- Shuts the notch through which a fingertip reaches a computer's memory card, at the lower end of a case carried in a backpack.
- Datum: case's outer end face, X inward; Y from the notch's middle; Z up from the floor's inner face.
- Notch: 16 mm wide. It runs through the 2 mm floor to X = 21, and up the 2 mm end wall to Z = 5.
- The end wall has an M3 insert at Y = 0, Z = 10. The screw's head is 1.65 mm high.
- The card's underside lies at Z = 2.6, from X = 11 inward.
- The case stands on feet 5 mm high on this end face; cover and screw must stay clear of the ground.
- Rarely opened, with a hex key.
- 50 a year.

One screw should hold a cover that closes two walls at once. So the far end hooks in, and only the near end is screwed.

An L-shaped body fills the notch in floor and wall with 0.3 mm of play. At its inner end a tongue 1.2 mm thick slides over the case's floor and overlaps it by 2.7 mm, so that end can't drop out. Its top is at Z = 1.5, which leaves 1.1 mm under the memory card. The tongue's tip is bevelled so that it finds its way over the floor.

Outside, a flange of 20 x 17 x 2 mm covers the notch's edges and carries the screw hole. Flange and screw head add up to 3.65 mm, inside the 5 mm feet.

It is printed in PA12 powder, floor down.

The part in FreeCAD (millimetres):

```python
"""Card cover. Fills the notch in floor and wall; its tongue slides over the floor, and one screw holds it.

The origin lies under the computer's corner: the case's outer end face is at X = -13, the notch's middle at Y = 28, and the floor's inner face at Z = 0.
"""

import FreeCAD as App
import Part
from FreeCAD import Vector

CASE_X = (-11, 150)
WALL = 2
CARD_NOTCH, CARD_NOTCH_X, COVER_PLAY, COVER_SCREW_Z = 16, 8, 0.3, 10  # the notch bares 10 of the memory card; a cover shuts it
COMPUTER = (85, 56, 1.4)  # Raspberry Pi 3 outline, with four M2.5 on 58 x 49
BOSS_HIGH = 4

wall, end = CASE_X[0] - WALL, CARD_NOTCH_X - COVER_PLAY
middle = COMPUTER[1] / 2
half_width = CARD_NOTCH / 2 - COVER_PLAY

profile = [(wall, -WALL), (end, -WALL), (end, COVER_PLAY), (end + 2, COVER_PLAY), (end + 3, COVER_PLAY + 0.4), (end + 3, 1.5), (end - 3, 1.5), (end - 4.5, 0),
           (CASE_X[0], 0), (CASE_X[0], BOSS_HIGH + 1 - COVER_PLAY), (wall, BOSS_HIGH + 1 - COVER_PLAY)]
points = [Vector(x, middle - half_width, z) for x, z in profile]
tongue = Part.Face(Part.makePolygon(points + points[:1])).extrude(Vector(0, 2 * half_width, 0))

plate_width = CARD_NOTCH + 2 * WALL
plate = Part.makeBox(WALL, plate_width, WALL + COVER_SCREW_Z + 5, Vector(wall - WALL, middle - plate_width / 2, -WALL))
plate = plate.makeFillet(WALL, [e for e in plate.Edges if e.BoundBox.XLength > WALL / 2])
screw_hole = Part.makeCylinder(3.4 / 2, WALL + 2, Vector(wall - WALL - 1, middle, COVER_SCREW_Z), Vector(1, 0, 0))
plate = plate.cut(screw_hole)

cover = tongue.fuse(plate).removeSplitter()

result = cover
Part.show(result)
```
